Behind this cover lies the belt of a robot arm's upper link. It closes the link's underside against dust, and fitters remove it to set the belt while the arm stays assembled.

Datum: elbow axis, x toward the wrist, which is at x = 120 mm.

- Seat in the link: 69 mm wide, with a round end of 34.5 mm radius about the wrist, 3.5 mm deep from the underside.
- M2.5 threads at (24.5, ±31.3), (92, ±31.3) and (151.3, 0).
- The elbow's hub, 56 mm in diameter, stays in place.
- The lower link's round end, 36 mm in radius about the elbow, passes 3.5 mm below the underside. A cap on that link's other end, at the shoulder, 120 mm from the elbow, passes at 1 mm as the arm folds, so nothing may stand out.
- No load; extraction reaches the link only weakly, through the elbow's bearings.
- 200 a year.

A flat plate is enough, so it is laser-cut from 1.52 mm sheet of 5052-H32 and anodised, with no bends. Plate and button heads together are about 2.9 mm high and stay inside the 3.5 mm seat, clear of the passing cap.

Removal shapes the elbow end. A cover that closed round the hub could only come off with the elbow apart. This one stops at x = 15 mm and has an open bay of 28.3 mm radius for the hub. With the arm stretched, it drops out of its seat into the 3.5 mm gap and slides away toward the wrist. The two nearest screws lie 39.8 mm from the elbow's axis, just outside the lower link's end, where a key can reach them.

The edge keeps 0.2 mm from the seat's wall, and 2.9 mm holes let the screws find their threads. Corners at the bay are rounded to 2 mm.

CAD program (build123d, mm):

```python
"""Upper cover."""

from build123d import *

LINK = 120
SHEET = 1.52
CLEAR = {2: 2.4, 2.5: 2.9, 3: 3.4, 4: 4.5, 5: 5.5}
LINK_W = 72
LINK_RIM = 1.5
COVER_SCREW_R, UPPER_COVER_X = 31.3, 15  # the upper cover stops short of the elbow, so that it comes off with the arm stretched
WALL_SCREWS = [(92, COVER_SCREW_R), (92, -COVER_SCREW_R), (LINK + COVER_SCREW_R, 0)]
UPPER_COVER_SCREWS = [(24.5, COVER_SCREW_R), (24.5, -COVER_SCREW_R)] + WALL_SCREWS
ELBOW_FLANGE = 56
DOWN = (Align.CENTER, Align.CENTER, Align.MAX)


def on_top(points, z):
    """Places on a face that looks up."""
    return [Pos(x, y, z) for x, y in points]


def drilled(d, depth, wide=None):
    """A hole down from the origin; wide: (diameter, depth) of its counterbore."""
    with BuildPart(mode=Mode.PRIVATE) as hole:
        Cylinder(d / 2, depth, align=DOWN)
        if wide:
            Cylinder(wide[0] / 2, wide[1], align=DOWN)
    return hole.part


def cut(tool, places):
    with Locations(*places):
        add(tool, mode=Mode.SUBTRACT)


def link_shape(inset=0):
    with BuildSketch(mode=Mode.PRIVATE) as shape:
        with Locations((LINK / 2, 0)):
            SlotCenterToCenter(LINK, LINK_W - 2 * inset)
    return shape.sketch


with BuildPart() as cover:
    with BuildSketch() as plan:
        add(link_shape(LINK_RIM + 0.2))
        with Locations((UPPER_COVER_X, 0)):
            Rectangle(LINK, LINK_W, align=(Align.MAX, Align.CENTER), mode=Mode.SUBTRACT)
        Circle(ELBOW_FLANGE / 2 + 0.3, mode=Mode.SUBTRACT)
        fillet(plan.vertices().group_by(Axis.X)[0], 2)
    extrude(amount=SHEET)
    cut(drilled(CLEAR[2.5], SHEET), on_top(UPPER_COVER_SCREWS, SHEET))

result = cover.part
```
